Where two frame rails meet a corner post, one piece must tie all three together from inside and keep the corner square.

Datum: the axis of the post's round outside, x and y pointing out of the frame; heights from the rails' underside.

- One rail's inner face lies at x = 40 mm and runs toward −y from y = 0. The other's lies at y = 40 mm and runs toward −x from x = 0.
- The post shows a flat from (40, 0) to (0, 40).
- M6 threads wait at (40, −30), (20, 20) and (−30, 40), each at heights of 20 and 60 mm.
- Both rails are 80 mm high.
- Pushing the cart turns rail against post with about 30 N m.
- Dry indoor air with wood dust.
- 320 a year.

Three faces at 45° to each other suit one strip with two bends. It is laser cut from 3 mm S235, bent and zinc plated, so no welding or fixture is needed.

Each leg reaches 50 mm along its rail, which leaves 20 mm beyond the screw. The strip is 70 mm high and stops 5 mm short of the rails' edges above and below.

Each face has two 6.6 mm holes, 40 mm apart in height. That pair resists the turning: 30 / 0.04 = 750 N per screw, or 750 / (6 × 3) = 42 MPa of bearing pressure if the clamped joint slips. A single row of screws would leave only friction to keep the corner square.

The bends have 3 mm inside and 6 mm outside. The outer radius stays clear of the inner corner between rail and post, so all three faces can pull up flat.

The part in CadQuery (millimetres):

```python
"""Corner bracket."""

import math
import cadquery as cq

CLEAR = {2.5: 2.9, 3: 3.4, 4: 4.5, 5: 5.5, 6: 6.6, 8: 9, 10: 11}
BAR = 40
BRACKET_LEG = 50
BRACKET_HOLE = 30
BRACKET = 3
FRONT = (0, -1, 0)


def cores(height):
    """Heights of a profile's screw cores, over its underside."""
    return range(BAR // 2, height, BAR)


def bracket_spots():
    """Where a corner bracket's screws bear, and the way that their heads look."""
    middle = BAR / 2 - BRACKET / math.sqrt(2)
    return [((BAR - BRACKET, -BRACKET_HOLE), (-1, 0, 0)), ((middle, middle), (-1, -1, 0)), ((-BRACKET_HOLE, BAR - BRACKET), FRONT)]


height = 2 * BAR

outer = [(BAR, -BRACKET_LEG), (BAR, 0), (0, BAR), (-BRACKET_LEG, BAR)]
back = BRACKET * math.tan(math.radians(22.5))
inner = [(-BRACKET_LEG, BAR - BRACKET), (-back, BAR - BRACKET), (BAR - BRACKET, -back), (BAR - BRACKET, -BRACKET_LEG)]

part = cq.Workplane("XY").workplane(offset=5).polyline([*outer, *inner]).close().extrude(height - 10)
for knees, radius in ((outer[1:3], 2 * BRACKET), (inner[1:3], BRACKET)):
    for x, y in knees:
        part = part.edges(cq.selectors.NearestToPointSelector((x, y, height / 2))).fillet(radius)

for (x, y), way in bracket_spots():
    holes = (
        cq.Workplane(cq.Plane(origin=(x, y, 0), xDir=(0, 0, 1), normal=way))
        .pushPoints([(z, 0) for z in cores(height)])
        .circle(CLEAR[6] / 2)
        .extrude(-(BRACKET + 0.5))
    )
    part = part.cut(holes)

result = part
```
